A cabinet door on a catering trolley is a folded tray of 0.8 mm stainless sheet, open at the back. It is held by two hinges on one edge and by a 40 N magnet halfway up the other. People pull it open at any height, and pulling at the top corner twists it. Design the piece that closes its back and stops the twisting.

The cavity is 345.4 mm wide and 706.2 mm high between the door's flanges. Measured from the inside of the front sheet, the shallowest flange is 19.4 mm high. Nothing may stand out beyond it. Along the hinged edge, reinforcing plates lie on the front sheet, 1.5 mm thick and starting 1.7 mm from the flange.

The inside of the door is seen when open, and is wiped down. No fastener may show on the front. The door should stay light. 100 a year.

Twist is the load: 40 N at the catch, 354 mm from the top corner, gives 14 N·m. A flat 0.8 mm sheet, 706 mm high, has a torsion constant of only 706 x 0.8³ / 3 = 120 mm⁴. Closing it into a box 18.4 mm deep raises this to about 250,000 mm⁴. Depth does the work, so the closing skin can be thin.

I use 0.4 mm 304, laser-cut and folded into a shallow pan. It weighs about 0.85 kg and matches the door for cleaning.

The pan is 344.4 x 705.2 mm, which leaves 0.5 mm all round for adhesive. A gap of 0.1 mm would be too little: pan and door are each folded to about ±0.3 mm, so the pan could jam, and where it did go in it would scrape the adhesive off. With 0.5 mm, the largest pan in the smallest door still has 1.0 - 0.6 = 0.4 mm in all, or 0.2 mm a side. The adhesive also fills the open corners. Its four 12 mm walls give the bond a long strip against the flanges, with no fastener through the front. They end about 6 mm above the front sheet, clear of the hinge plates. The corners stay open, as the glued flanges hold the walls. The skin sits just over 1 mm below the shallowest flange.

CAD program (CadQuery, mm):

```python
"""The pan that closes the door's back. x runs across the door, y along its height.
z = 0 is the skin's outer face, 18.2 mm from the inside of the front sheet; the walls reach toward that sheet, to z = -12."""

import cadquery as cq

SIDES = (-1, 1)
WIDTH = 1000
TOP = 930
TOP_T = 1.2
TUBE = 30
FRAME_X = WIDTH / 2 - 3
FRAME_BOTTOM, FRAME_TOP = 155, TOP - TOP_T
LOW_Z, HIGH_Z = FRAME_BOTTOM + TUBE / 2, FRAME_TOP - TUBE / 2
UPRIGHT_L = HIGH_Z - LOW_Z - TUBE
MIDDLE_POST_X = -59
SHEET_T = 0.8
HINGE_X, HINGE_GAP, DOOR_GAP = FRAME_X - TUBE, 2, 3
DOOR_H = UPRIGHT_L - 2 * DOOR_GAP
DOOR_W = {side: HINGE_X - side * MIDDLE_POST_X - TUBE / 2 - HINGE_GAP - DOOR_GAP for side in SIDES}
PULL_W, PULL_STRIP = 27, 14  # the pull's mouth, and the lip that the fingers hook behind
LINER_T = 0.4
LINER_LIP = 12
BOND = 0.5  # glue line all round; it also takes up the folding errors of pan and door, about 0.3 each


def channel(width, length, height, t):
    """A U of sheet t thick along y, bent at inside radius t, its web under z = 0 and its legs hanging to -height."""
    base = cq.Workplane("XY", origin=(0, 0, -height))
    outer = base.box(width, length, height, centered=(True, True, False)).edges("|Y and >Z").fillet(2 * t)
    inner = base.box(width - 2 * t, length, height - t, centered=(True, True, False)).edges("|Y and >Z").fillet(t)
    return outer.cut(inner)


def folded_box(x, y, height, t):
    """A web on z = 0 with four hanging walls, open at the corners."""
    bend = 2 * t
    side_walls = channel(x, y - 2 * bend, height, t)
    end_walls = channel(y, x - 2 * bend, height, t).rotate((0, 0, 0), (0, 0, 1), 90)
    return side_walls.union(end_walls)


width = DOOR_W[-1]

room = 2 * (SHEET_T + BOND)
result = folded_box(width - PULL_STRIP - PULL_W - room, DOOR_H - room, LINER_LIP, LINER_T)
```
